The engine of a rotary mower stands on a 4 mm deck. Its rear foot sits midway between two lengthwise bearers, and this part supports the deck there by linking them.

Requirements:
- Span the bearers' facing sides, 208 mm apart. They are 40 mm deep and welded to the deck's underside.
- Sit with its middle plane 24 mm behind the foot's M8 bolt, whose 18 mm flange head is tightened from below.
- Stay clear of the cutter, which sweeps past 47 mm below the deck's underside.
- Carry 2 kN up and down at mid-span, at 55 Hz. This is the engine's tilting force after one blade is lost.
- Stand wet grass and grit.

Two hundred are needed each year.

With the load at mid-span I treat the part as a beam resting on the two bearers: 2,000 x 208 / 4 = 104 N m. A plate on edge, 40 mm deep and 8 mm thick, has 2,133 mm³, so the stress is 49 MPa. It gives only 0.04 mm, which matters more than strength under an engine shaking at 55 Hz.

The depth matches the bearers, so the end can be welded along the flat of their sides, and 7 mm remains above the cutter. At 8 mm thick its near face is 20 mm from the bolt's centre, 11 mm beyond the flange head, enough for a socket.

Both upper corners are cut back 6 mm to pass over the welds between bearers and deck. The piece is laser cut from S235, tumbled to break its edges, welded in and painted with the deck against rust.

CAD program (CadQuery, mm):

```python
"""Cross bearer. Beside the engine's rear foot."""

import cadquery as cq

THICK_PLATE = 8
SNIPE = 6
BEARER_X = 119
BEARER_DEPTH = 40
BEARER_W = 30


def stiffener(half_length, thickness, *lower_half):
    """A plate on edge under the deck, its upper corners cut to clear the welds that it meets."""
    half = [(half_length - SNIPE, 0), (half_length, -SNIPE), *lower_half]
    return (
        cq.Workplane("XY")
        .polyline([*half[::-1], *((-x, y) for x, y in half)])
        .close()
        .extrude(thickness / 2, both=True)
    )


half = BEARER_X - BEARER_W / 2

result = stiffener(half, THICK_PLATE, (half, -BEARER_DEPTH))
```
